One small joint in a breaker's toggle needs its pin. Two links, each 1.5 mm thick with a 3.1 mm hole, lie on either side of a hardened lever, 2 mm thick with a 4.1 mm hole. The pin ties the links together and lets them swing on the lever. It must not clamp the lever, because the toggle has to fold by itself in milliseconds.

With the contacts closed the joint carries about 430 N, shared by the two links. It moves a few thousand times in its life, with little oil. Springs pass on both sides; their coils begin 3.5 mm from the lever's middle plane, and the pin must stay inside that. It is never taken apart. 100,000 a year.

A shouldered rivet does this in one piece. The shoulder is 4 mm in diameter and 2.2 long, 0.2 mm more than the lever's thickness. The links are riveted hard against its ends and the lever still turns freely.

Tails of 3 mm pass through the links and are closed to heads 4.5 mm wide and 0.6 high. The heads end 1.1 + 1.5 + 0.6 = 3.2 mm from the middle plane, 0.3 mm clear of the springs; a taller head would rub.

The rivet is delivered without these heads, which would not pass the links' holes. Its tails are then straight and 2.85 mm long: 1.5 mm for the link and 0.6 x (4.5 / 3)² = 1.35 mm to form the head.

The load is light: 215 N on a 3 mm tail is 30 MPa in shear, and 430 N on 4 x 2 mm of shoulder is 54 MPa of bearing pressure. Cold-headed 16MnCr5 is therefore left as hard as the heading makes it. Full hardening would make the tails crack when they are riveted.

The model, in CadQuery:

```python
"""Link rivet, as riveted; it is delivered with straight tails, 2.85 long."""

import cadquery as cq

SHEET, PLATE, PLAY = 1.5, 2, 0.1
PIN_D = 3
SHOULDER_D = 4
HEAD_D = 4.5
HEAD_H = 0.6
d = SHOULDER_D
length = PLATE + 2 * PLAY
ends = ("<Z", ">Z")

rivet = cq.Workplane("XY").cylinder(length, d / 2)
for end in ends:
    rivet = (
        rivet.faces(end).workplane()
        .circle(PIN_D / 2).extrude(SHEET)
        .faces(end).workplane()
        .circle(HEAD_D / 2).extrude(HEAD_H)
    )

result = rivet
```
